A thin link is wanted between a small gear and a model horse's front hoof; it makes the leg gallop 90 times a minute. We build 30 machines a year, with one link in each.

The gear's face and the hoof's face lie in one plane, which is the datum. A headed steel pin, 3 mm across, stands in each, with its 5 mm head 6.4 mm above the plane. The pins are 83 mm apart. The gear's pin circles at 8.5 mm radius, and the gear's teeth reach out to 21.5 mm, so the link sweeps over them; keep it at least 1 mm clear. A second link crosses over this one, with its underside 8 mm above the plane.

The pull or push is 12 N when someone forces the handle at mid-stroke. Indoor use.

The link must run close at its pins but clear of the teeth in between. So it is a flat bar, 4 mm thick, that lies 2 mm above the gear's face, with a round boss at each end reaching down. Each eye is 5.6 mm long, which leaves 0.4 mm of play under the pin's head and 0.4 mm at the gear or hoof. The bar's top is 6 mm above the plane, 2 mm below the link that crosses it.

The bores are 3.3 mm, a running fit on the steel pins. At 5.8 mm wide, the bar keeps 1.25 mm of wall each side of a bore. The load there is small: 12 N on 2 × 1.25 × 4 = 10 mm² is 1.2 MPa.

It is printed solid in PLA with the outer face on the bed and the bosses up, so the pull runs along the layers.

The part in CadQuery (millimetres):

```python
"""Front rod. Its outer face lies on z = 0, 6 mm above the plane of the gear's and the hoof's faces, and z points down toward that plane."""

import cadquery as cq

RUN = 0.3  # a running bore over its pin
GAP = 0.4  # end play between pieces that move
LEAD = 0.4  # lead-in chamfer of bores and pins
ROD_CLEAR = 2  # between a rod and the teeth that it sweeps over
GEAR_FACE = 30
FRONT_ROD_L = 83
LEG_ROD_W = 5.8
LEG_ROD_T = 4
ROD_PIN_D = 3

FRONT_ROD_IN = GEAR_FACE + ROD_CLEAR

length = FRONT_ROD_L
rod_in = FRONT_ROD_IN

eye_l = LEG_ROD_T + rod_in - GEAR_FACE - GAP
eyes = [(0, 0), (length, 0)]

result = (
    cq.Workplane("XY")
    .pushPoints([(length / 2, 0)])
    .slot2D(length + LEG_ROD_W, LEG_ROD_W)
    .extrude(LEG_ROD_T)
    .pushPoints(eyes)
    .circle(LEG_ROD_W / 2)
    .extrude(eye_l)
    .pushPoints(eyes)
    .circle((ROD_PIN_D + RUN) / 2)
    .cutBlind(eye_l)
    .edges("%CIRCLE")
    .edges(cq.selectors.RadiusNthSelector(0))  # both mouths of each bore
    .chamfer(LEAD)
)
```
